In a drone motor that turns at 33,000 rpm this part joins the rotating bell to two ball bearings of 1.5 mm bore, whose outer end faces lie 0.2 and 7.6 mm above the motor's mounting face. The bell's aluminium cap has a reamed 2 mm bore from 8.7 to 11.5 mm above that face, and on top sits a propeller hub 5.5 mm high, made for a standard 1.5 mm shaft and held to the cap by two M2 screws; the propeller pulls bell and shaft upward with 2.4 N, and neither may come out, even at 80 °C. Under the lower bearing's inner ring lies a washer 2.2 mm across and 0.25 mm thick. Below the mounting face there is a hole 3.7 mm wide and 3 mm deep, and 40,000 are needed a year.

Everything on this shaft depends on small fits, so it is turned from 420 stainless, hardened and ground.

The journal is 1.495 mm and slides through the bearings. Above them a 2.2 mm step rests on the upper inner ring only. Next comes a flange, 2.8 mm across, that sets the cap's height and takes the pressing tool. The collar above it is 2.02 mm, 0.02 mm over the cap's bore, because the propeller pulls the cap away from the flange and this grip must hold it. I estimate 100 N at the loosest and hot, to be tested against 2.4 N.

At the bottom a groove, 1.2 mm in diameter and 0.4 mm wide, takes a clip that meets the washer and stops the shaft from lifting out. Its core sees 2.4 / 1.13 = 2 MPa. The end stands 1.1 mm below the mounting face, inside the hole. The top stands 5 mm above the cap and centres the propeller.

The part in OpenSCAD (millimetres):

```openscad
// Motor shaft.

$fn = 96;

TUBE_TOP = 7.6;
LEAD_IN = 0.15;
BEARING_BORE = 1.5;
BEARING_W = 2;
BEARING_INNER_D = 2.2;
BEARING_ZS = [0.2, TUBE_TOP - BEARING_W];  // the lower one brings the clip's groove out under the base
BELL_Z = 2.5;
RING_H = 6;
CAP_H = 3;
CAP_ROOF = 2.8;
BELL_TOP = BELL_Z + RING_H + CAP_H;
SHAFT_FOOT = -1.1;
SHAFT_STUD = 5;
SHAFT_D = BEARING_BORE - 0.005;  // slides through the inner rings
COLLAR_D = 2;  // the cap's reamed bore
COLLAR_PRESS = 0.02;  // tight in the cap's H7 bore, also when hot: this grip holds the bell against the propeller's pull
FLANGE_D = 2.8;
FLANGE_T = 0.8;
FLANGE_TOP = BELL_TOP - CAP_ROOF;  // the cap is pressed home against it
WASHER_T = 0.25;
GROOVE_D = 1.2;
GROOVE_W = 0.4;
GROOVE_TOP = BEARING_ZS[0] - WASHER_T;

// From the clip's end: groove, journal, the step that bears on the upper inner ring, flange, collar and stud.
module shaft_profile() {
    r = SHAFT_D / 2;
    collar = (COLLAR_D + COLLAR_PRESS) / 2;
    groove = GROOVE_D / 2;
    top = BELL_TOP + SHAFT_STUD;
    step = BEARING_INNER_D / 2;
    flange = FLANGE_D / 2;
    under = FLANGE_TOP - FLANGE_T;

    polygon([
        [0, SHAFT_FOOT],
        [r - LEAD_IN, SHAFT_FOOT],
        [r, SHAFT_FOOT + LEAD_IN],
        [r, GROOVE_TOP - GROOVE_W],
        [groove, GROOVE_TOP - GROOVE_W],
        [groove, GROOVE_TOP],
        [r, GROOVE_TOP],
        [r, TUBE_TOP],
        [step, TUBE_TOP],
        [step, under],
        [flange, under],
        [flange, FLANGE_TOP],
        [collar, FLANGE_TOP],
        [collar, BELL_TOP - 0.3],
        [r, BELL_TOP],
        [r, top - LEAD_IN],
        [r - LEAD_IN, top],
        [0, top]
    ]);
}

rotate_extrude() shaft_profile();
```
